Please design the lower half of a surge protector's block. It holds the circuit, carries both connectors and leads 10 kA to earth. Datum: middle of the connector axis, y along it, z up; the seam is z = 0.

- Cover: 36.2 (x) × 24.6 mm, open over 24 × 20 mm; takes 4 mm of two M2.5 × 12 screws from below at x = ±14.6.
- Connectors on the end faces, y = ±12.3: spigot 11.9 mm, 1 mm long; insulator 10 mm across, ending 1.2 mm inside the face and pushing with up to 27 N; live tail 1.6 mm. M2.5 screws at x = ±9.1, z = -9.1, entering 4 mm.
- Bracket on the face x = -18.1: M2.5 at y = ±9.1, z = -9.1, entering 3.75 mm.
- Earth plate 23 × 19 mm, underside at z = -5; M2.5 at (-8.5, -3) and (8, 4), entering 4 mm.
- Earth bar at z = -15.8.

Indoors; 3,000 a year.

Everything meets this piece, so the work is in fitting eight blind threads round a cavity. I mill it from free-cutting brass, which takes small threads and nickel plate well; 3,000 a year doesn't carry a casting die.

The cavity is 24 × 20 mm and 5 mm deep, with 3.5 mm corners for the cutter. This half is 12.8 mm high. That leaves 7.8 mm of floor, and the plate screws' holes, 6.9 mm deep with the drill's point, stop 0.9 mm short of the underside. Threads run 5.8 mm deep, so a screw that enters 4 mm never reaches the tap's lead.

Each end has a 12 mm recess, 1.2 mm deep, for the spigot. The port behind it is 8 mm, so the 10 mm insulator lands on a 1 mm rim and the tail has 3.2 mm of air.

Counterbores 4.8 mm deep sink the seam screws' heads and leave 8 mm of grip. Outer bottom edges are broken by 0.15 mm; seam edges stay square so that it shuts.

CAD program (CadQuery, mm):

```python
"""Body half."""

from math import radians, tan
import cadquery as cq

BODY_W, BODY_L, HALF_H = 36.2, 24.6, 12.8
EDGE = 0.15  # broken outer edges; those of the seam stay square, so that it shuts
CAVITY_W, CAVITY_L, CAVITY_R = 24, 20, 3.5
BODY_DEPTH = 5
PORT_D = 8  # air line through the wall, which shuts the insulators in
RECESS_D, RECESS_DEPTH, RECESS_CHAMFER = 12, 1.2, 0.25  # takes a shell's spigot, which lines up both halves
SCREW_D, SCREW_PITCH, SCREW_CLEAR = 2.5, 0.45, 2.9
SCREW_SPACING = 18.2
SEAM_SCREW_X, SEAM_GRIP, COUNTERBORE_D = 14.6, 8, 5.4
SEAM_SCREWS = [(-SEAM_SCREW_X, 0), (SEAM_SCREW_X, 0)]
TAP_DRILL = SCREW_D - SCREW_PITCH
TAP_DEPTH, TAP_DRILL_DEPTH, TAP_CHAMFER = 5.8, 6.5, 0.15
DRILL_POINT = 140
PLATE_SCREWS = [(-8.5, -3), (8, 4)]  # uneven, so that the surge port always lies the same way to the bracket


def point_length(d):
    """Height of the cone that a drill leaves."""
    return d / 2 / tan(radians(DRILL_POINT / 2))


def turned(*outline):
    """Round piece from its half section (radius, z)."""
    return cq.Workplane("XZ").polyline(outline).close().revolve(360, (0, 0, 0), (0, 1, 0))


def make_tapped_hole():
    return turned((0, 0), (SCREW_D / 2 + TAP_CHAMFER, 0), (SCREW_D / 2, TAP_CHAMFER), (SCREW_D / 2, TAP_DEPTH),
                  (TAP_DRILL / 2, TAP_DEPTH), (TAP_DRILL / 2, TAP_DRILL_DEPTH),
                  (0, TAP_DRILL_DEPTH + point_length(TAP_DRILL)))


def make_half(depth, tapped):
    """What both halves share. The seam lies on z = 0; tapped lists the holes that go down from its side."""
    offset, tapped_hole = SCREW_SPACING / 2, make_tapped_hole().val()
    flange_seats = [cq.Plane((0, end * BODY_L / 2, 0), normal=(0, -end, 0)) for end in (-1, 1)]
    screw_seats = [cq.Plane((s * offset, end * BODY_L / 2, -offset), normal=(0, -end, 0))
                   for end in (-1, 1) for s in (-1, 1)]
    screw_seats += [cq.Plane((-BODY_W / 2, s * offset, -offset), normal=(1, 0, 0)) for s in (-1, 1)]
    screw_seats += [cq.Plane(at, normal=(0, 0, -1)) for at in tapped]
    recess = turned((0, 0), (RECESS_D / 2 + RECESS_CHAMFER, 0), (RECESS_D / 2, RECESS_CHAMFER),
                    (RECESS_D / 2, RECESS_DEPTH), (0, RECESS_DEPTH)).val()
    cavity = cq.Sketch().rect(CAVITY_W, CAVITY_L).vertices().fillet(CAVITY_R)
    port = cq.Workplane("XZ").circle(PORT_D / 2).extrude(BODY_L / 2, both=True)
    half = (
        cq.Workplane("XY", origin=(0, 0, -HALF_H))
        .box(BODY_W, BODY_L, HALF_H, centered=(True, True, False))
        .faces("<Z").edges().chamfer(EDGE)
        .faces(">Z").workplane(origin=(0, 0, 0))
        .placeSketch(cavity).cutBlind(-depth)
        .cut(port)
    )
    for seat in flange_seats:
        half = half.cut(recess.moved(seat.location))
    for seat in screw_seats:
        half = half.cut(tapped_hole.moved(seat.location))
    return half


blank = make_half(BODY_DEPTH, [(x, y, -BODY_DEPTH) for x, y in PLATE_SCREWS])
half = (
    blank.faces("<Z").workplane(origin=(0, 0, 0))
    .pushPoints(SEAM_SCREWS)
    .cboreHole(SCREW_CLEAR, COUNTERBORE_D, HALF_H - SEAM_GRIP)
)

result = half
```
